Fingers and grass must be kept out of a short toothed belt that runs at up to 27 m/s on the outside of a launcher's drive plate, outdoors, on 40 launchers a year. From the large pulley's axis, the small one's lies 99 mm to the rear and slides 2 mm either way; the pulleys measure 101 and 50 mm over their flanges and stand 41 mm out from the plate, while four motor screws with 15 mm washers sit on a 56 mm circle round the small axis, up to 7 mm high. The plate has M4 threads 52.5 mm back and 52.5 mm up, and 99 mm back and 45 mm down, and its lower edge runs 50 mm below the axes. All this is measured along the rails and square to them, and they slope 10 degrees down to the rear.

Nothing loads this cover but a hand or a thrown stone, so it can be a thin shell. Sintered PA12 is tough, and makes the closed shape with its lugs in one piece without a mould.

In plan it is two arcs joined by tangents. The large arc has a 55 mm radius outside and a 1.6 mm wall, which leaves 2.9 mm round the pulley's flange. The small pulley alone would need far less than the 40 mm radius there. The motor's washers decide it: they reach 28 + 7.5 + 2 = 37.5 mm when the motor slides, inside an inner radius of 38.4 mm.

The shell is 45 mm deep, which leaves 2.4 mm over the pulleys' ends. Its outer edge is rounded to 3 mm.

Two lugs, 4 mm thick, take the M4 screws, one above and one below, so the guard comes off without disturbing the belt. The large arc hangs past the plate's lower edge. That leaves a slit of at most 3.4 mm, too narrow for a finger, where some of the water can drain. The slit alone would not empty the guard: on the sloping rails the small arc lies lowest, 1.8 mm below the slit, and would hold a puddle of that depth. So a 5 mm drain hole, also too narrow for a finger, goes through the small arc's wall at its lowest point, 20 mm out from the plate and 10 degrees to the rear of straight down from the small axis.

The part in CadQuery (millimetres):

```python
"""Belt guard. Its open side lies on the drive plate's outer face, z = 0; x runs rearward and y up. The large pulley's axis is at x = -52.5, y = -88."""

import math
import cadquery as cq

REAR_BAR_Y = -52.5
SHAFT_Y, SHAFT_Z = REAR_BAR_Y, -88
MOTOR_CENTRES = 99.21
MOTOR_Y = SHAFT_Y + MOTOR_CENTRES
GUARD_R, GUARD_DEPTH, GUARD_WALL = (55, 40), 45, 1.6
GUARD_HOLES = [(0, SHAFT_Z + 52.5), (MOTOR_Y, SHAFT_Z - 45)]
LAUNCH_ANGLE = 10  # the rails slope down to the rear
GUARD_DRAIN = (5, 20)  # diameter, and how far out from the plate
CLEARANCE = {2: 2.4, 2.5: 2.9, 3: 3.4, 4: 4.5, 5: 5.5, 6: 6.6}


def plan(big, small):
    lean = math.asin((big - small) / MOTOR_CENTRES)
    touch = [(y + r * math.sin(lean), SHAFT_Z + side * r * math.cos(lean)) for side in (1, -1) for y, r in ((SHAFT_Y, big), (MOTOR_Y, small))]
    return (
        cq.Workplane("XY")
        .moveTo(*touch[0])
        .lineTo(*touch[1])
        .threePointArc((MOTOR_Y + small, SHAFT_Z), touch[3])
        .lineTo(*touch[2])
        .threePointArc((SHAFT_Y - big, SHAFT_Z), touch[0])
        .close()
    )


guard = plan(*GUARD_R).extrude(GUARD_DEPTH).faces(">Z").edges().fillet(3)

for y, z in GUARD_HOLES:
    lug = (
        cq.Workplane("XY")
        .box(12, 10, 4, centered=(True, True, False))
        .edges("|Z")
        .fillet(3)
        .translate((y, z, 0))
    )
    web = (
        cq.Workplane("XY")
        .center(y, (z + SHAFT_Z) / 2)
        .rect(12, abs(z - SHAFT_Z))
        .extrude(4)
    )
    guard = guard.union(lug).union(web)

guard = guard.cut(cq.Workplane("XY").pushPoints(GUARD_HOLES).circle(CLEARANCE[4] / 2).extrude(4))
guard = guard.cut(plan(*(r - GUARD_WALL for r in GUARD_R)).extrude(GUARD_DEPTH - GUARD_WALL))

slope = math.radians(LAUNCH_ANGLE)  # the drain leaves the small arc where it lies lowest on the sloping rails
drain = (
    cq.Workplane(cq.Plane(
        origin=(MOTOR_Y, SHAFT_Z, GUARD_DRAIN[1]),
        xDir=(0, 0, 1),
        normal=(math.sin(slope), -math.cos(slope), 0),
    ))
    .circle(GUARD_DRAIN[0] / 2)
    .extrude(GUARD_R[1] + 1)
)

result = guard.cut(drain)
```
